At the back of a robot's elbow, a 92 mm opening gives access to plugs and wiring. The cover for it seats on a flat ring about 125 mm across with four M5 threads at the quarter points of a 107 mm circle; two of them also hold a sheet hoop that presses on the cover. A bundle of leads, 9 mm thick, leaves through the cover to two motors outside. A fitter must be able to remove the cover without unplugging these leads. Spatter and knocks are to be expected, and 300 are made each year.

Knocks and the clamped hoop call for steel, so the cover is a disc of 3.04 mm S235, laser-cut and painted. It is 122 mm across, about 1.5 mm inside the edge of its seat all round, with four 5.5 mm holes. Two screws hold the cover alone, so it stays in place when the hoop comes off.

The leads pass through a 14 mm hole that takes a rubber grommet. It lies 28 mm sideways and 18 mm down from the centre, inside the opening.

A closed hole would trap the leads, so a 9 mm slot runs from it to the rim and the bundle slips in sideways. The grommet is a closed ring, so it stays on the leads and is pushed out of its hole before the cover comes off. The slot stays more than 10 mm from the nearest screw hole. Its cost is a short gap beside the grommet that isn't sealed, which is acceptable over wiring but wouldn't be over gears.

The model, in build123d:

```python
"""Elbow cover."""

import math
from functools import cache
from typing import NamedTuple
from build123d import *

def ring(pcd, count, start=0.0, at=(0, 0)):
    """Points on a bolt circle."""
    turns = [math.radians(start + 360 * k / count) for k in range(count)]
    return tuple((at[0] + pcd / 2 * math.cos(a), at[1] + pcd / 2 * math.sin(a)) for a in turns)


CLEARANCE = {3: 3.4, 4: 4.5, 5: 5.5, 6: 6.6, 8: 9, 10: 11, 16: 18}
SHEET = 3.04
TAIL_R = 61
TAIL_PCD = 107
ELBOW_COVER_SCREWS = ring(TAIL_PCD, 4)
GROMMET_AT, GROMMET_HOLE, GROMMET_SLOT = (-28, -18), 14, 9


class Blank(NamedTuple):
    """A sheet metal piece: flat pattern, thickness and bends."""
    flat: Sketch
    t: float
    bends: tuple = ()


def fold(blank):
    """Extrudes a Blank and folds it, into the part that is being built."""
    rest, place, parts = Solid.extrude(blank.flat.face(), (0, 0, blank.t)), Location(), []
    for bend in blank.bends:
        past = lambda x: Pos(x, bend.span[0], -1) * Solid.make_box(2000, bend.span[1] - bend.span[0], blank.t + 2)
        flap, length = Compound((rest & past(bend.start)).solids()), bend.allowance(blank.t)
        centre = Vector(bend.start, 0, blank.t + bend.radius if bend.angle > 0 else -bend.radius)
        knees = [Solid.revolve(face, abs(bend.angle), Axis(centre, (0, -bend.angle, 0))) for face in flap.faces().filter_by(Axis.X).group_by(Axis.X)[0]]
        parts += [place * solid for solid in (*(rest - past(bend.start)).solids(), *knees)]
        rest = Compound((flap & past(bend.start + length)).solids())
        place = place * Pos(centre) * Rot(0, -bend.angle, 0) * Pos(-centre) * Pos(-length, 0, 0)
    add([*parts, *(place * solid for solid in rest.solids())])


@cache
def elbow_cover_blank():
    with BuildSketch() as flat:
        Circle(TAIL_R)
        with Locations(*ELBOW_COVER_SCREWS):
            Circle(CLEARANCE[5] / 2, mode=Mode.SUBTRACT)
        with Locations(GROMMET_AT):
            Circle(GROMMET_HOLE / 2, mode=Mode.SUBTRACT)
            # the leads slip in from the rim
            Rectangle(TAIL_R, GROMMET_SLOT, align=(Align.MAX, Align.CENTER), mode=Mode.SUBTRACT)
    return Blank(flat.sketch, SHEET)


with BuildPart() as cover:
    fold(elbow_cover_blank())

result = cover.part
```
